- Two lugs carry the tiller arm of a stacker on its pivot and limit its swing, from upright to 85° down. Datum: the pivot's axis; x toward the mast, z up, tiller upright. The arm comes down toward -x.
- Arm: steel box, 60 mm along x and 50 wide. Its foot is cut from x 25, z 73 to x -35, z 119.
- Pivot pin: 20 mm.
- Fixed stop pin: 12 mm, at x 31, z 43.
- Outside: fixed cheeks, 51 mm apart. Between the lugs: a gas spring's eye, 37 mm wide. Its fixed 8 mm pin runs from cheek to cheek at x -33, z -19.
- A sensor in one cheek, at x -20, z 32, should see steel from about 12° to 73°.
- Load: 500 N on the grips, up to 426 mm from the pivot.
- 300 a year, indoors.

One fixed pin can end the swing both ways if the lug meets it with two edges. The back edge stands at x 25 and touches the 12 mm pin when the arm is upright. A tail below the pivot has its face 85° further round and meets the same pin when the arm is down.

At the upright stop, 500 x 426 / 43 = 5.0 kN acts on the pin, or 2.5 kN per lug. A 6 mm plate takes that on its edge. With the outer faces flush with the arm, two such plates leave 38 mm for the spring's eye and 0.5 mm to each cheek.

The lug is laser cut from S235. Its top edge follows the arm's slanting cut for the weld. When the arm is down, most of that weld lies between the cheeks, where a raised bead would jam in the 0.5 mm gap. A square edge would leave no room for a flush weld, so the edge is bevelled by 2.5 mm before welding, and the outer bead is then ground flush. Both faces have the bevel, so that one lug fits either side, and 1 mm of edge between them stands on the arm. The inner bevel stays empty. The outer weld alone takes 500 x (426 - 93) / 2 = 83 N m per lug, which over its 66 mm makes 6 x 83 000 / (2.5 x 66²) = 46 MPa: little for S235. The front edge is drawn in beside the sensor, which leaves it uncovered while the tiller is upright. It also clears the spring's pin, by 3 mm when the arm is down. The laser cuts the pivot hole at 19 mm, as the finished 20 mm would leave nothing to ream. It is reamed in line after welding, because heat would move it.

The model, in FreeCAD:

```python
"""Tiller lug. Its back meets the stop pin when the tiller is upright, its tail when the tiller is down."""

import FreeCAD as App
import Part
from FreeCAD import Vector
from math import atan, cos, degrees, hypot, radians, sin, tan

TILLER_RANGE = 85
PIVOT_D = 20
REAM = 1  # left in the pivot hole, which is reamed in line after welding
LUG_T = 6
WELD_BEVEL = 2.5  # on both faces, so that one lug fits either side
STOP_AT = (31, 43)
STOP_D = 12
TUBE_X = -5
TUBE_W = 60
TUBE_FOOT = 96
TUBE_MITRE = 37


def polar(r, angle):
    return r * cos(radians(angle)), r * sin(radians(angle))


def rounded(points, y):
    """A face through corners (u, v) or (u, v, radius), in the XZ plane at y."""
    corners = [Vector(p[0], y, p[1]) for p in points]
    arcs, ends = [], []
    for i, p in enumerate(points):
        corner = corners[i]
        if len(p) < 3:
            arcs.append(None)
            ends.append((corner, corner))
            continue
        r = p[2]
        before = (corners[i - 1] - corner).normalize()
        after = (corners[(i + 1) % len(corners)] - corner).normalize()
        half = before.getAngle(after) / 2
        start = corner + before * (r / tan(half))
        end = corner + after * (r / tan(half))
        middle = corner + (before + after).normalize() * (r / sin(half) - r)
        arcs.append(Part.Arc(start, middle, end).toShape())
        ends.append((start, end))

    edges = []
    for i, arc in enumerate(arcs):
        edges.append(Part.LineSegment(ends[i - 1][1], ends[i][0]).toShape())
        if arc:
            edges.append(arc)
    return Part.Face(Part.Wire(edges))


back, slope, reach = TUBE_X + TUBE_W / 2, tan(radians(TUBE_MITRE)), hypot(*STOP_AT)
tail = degrees(atan(STOP_AT[1] / STOP_AT[0]) - STOP_D / 2 / reach) - TILLER_RANGE

outline = rounded([
    (back, TUBE_FOOT - slope * TUBE_W / 2),
    (-28, TUBE_FOOT + slope * (28 + TUBE_X)),
    (-12, 40, 40),
    (-20, 12, 20),
    (-20, -18, 18),
    (*polar(reach + 6, tail - 16), 3),
    (*polar(reach + 6, tail), 3),
    (back, back * tan(radians(tail)), 6),
], -LUG_T / 2)
lug = outline.extrude(Vector(0, LUG_T, 0))
lug = lug.cut(Part.makeCylinder((PIVOT_D - REAM) / 2, LUG_T + 2, Vector(0, -LUG_T / 2 - 1, 0), Vector(0, 1, 0)))

top = max(lug.Faces, key=lambda f: f.CenterOfMass.z)
lug = lug.makeChamfer(WELD_BEVEL, [e for e in top.Edges if e.Length > LUG_T + 1])  # the slanting top edge

result = lug
Part.show(result)
```
